- Part of a wafer aligner. It rides on the slide's carriage and interrupts one of two fixed light barriers 1 mm before each hard stop.
- Datum: the carriage's lower front left edge, with the carriage at its front stop. x points out from the left side, y to the rear, z up.
- The carriage's side is flat from y = 0 to 55 and z = 0 to 35. A 19 mm bush bore runs along y behind it, its axis 12.5 mm deep at z = 22, so the wall there is only 3 mm.
- Travel is 30 mm along y at 30 mm/s.
- The beams stand at y = 1 and y = 59. Their slots are open from z = 4.5 to 10.5; the mouth is at x = 2.5, the floor at x = 8.5.
- A plate overhangs the side at z = 35.
- No load but its own weight. Clean air, 15 to 35 °C.
- 300 a year.

Two beams have to be cut by one moving piece, without touching either slot. An angle of 1 mm stainless sheet does this: laser cut, bent once, and left uncoated.

The blade is 30 mm long and starts level with the carriage's front. At the front stop it covers the first beam by 1 mm. After 30 mm of travel its rear edge is at y = 60, 1 mm past the second beam. Between them lie 28 mm with both beams open.

The blade reaches 7.5 mm out. That puts 5 mm of it inside the slot and leaves 1 mm to the floor, with 2.5 mm free above and below.

The upright leg is 27.5 mm high, because the screws can't go into the 3 mm wall beside the bush. Its two 3.4 mm holes lie at z = 31.5, level with the top of the bore, where M3 threads 5 mm deep pass over the bush. The leg ends 0.5 mm under the overhanging plate.

The part in CadQuery (millimetres):

```python
"""Slide flag. Screwed to the carriage's left side, which is x = 0.

Here the blade points to -x, and z = 0 is its underside, 7 mm above the carriage's lower edge; y is as in the brief.
"""

import cadquery as cq

REAR = (0, 1, 0)
LEFT = (-1, 0, 0)
CLEARANCE = {2.5: 2.9, 3: 3.4, 4: 4.5, 5: 5.5}
FLAG_T, FLAG_L, FLAG_REACH, FLAG_H = 1, 30, 7.5, 27.5
FLAG_SCREWS_Y = (15, 25)
FLAG_SCREW_Z = 24.5


def bent_angle(plane, leg_x, leg_y, t, radius=None):
    """Section of a square bend, as a rule with an inside radius of t; its outer corner lies on the plane's origin."""
    radius = radius or t
    bend = radius + t
    return (
        cq.Workplane(plane)
        .moveTo(leg_x, 0)
        .lineTo(bend, 0)
        .tangentArcPoint((0, bend), relative=False)
        .lineTo(0, leg_y)
        .lineTo(t, leg_y)
        .lineTo(t, bend)
        .tangentArcPoint((bend, t), relative=False)
        .lineTo(leg_x, t)
        .close()
    )


holes = (
    cq.Workplane("YZ")
    .pushPoints([(y, FLAG_SCREW_Z) for y in FLAG_SCREWS_Y])
    .circle(CLEARANCE[3] / 2)
    .extrude(-FLAG_T)
)

flag = (
    bent_angle(cq.Plane((0, 0, 0), LEFT, REAR), FLAG_REACH, FLAG_H, FLAG_T)
    .extrude(FLAG_L)
    .cut(holes)
)

result = flag
```
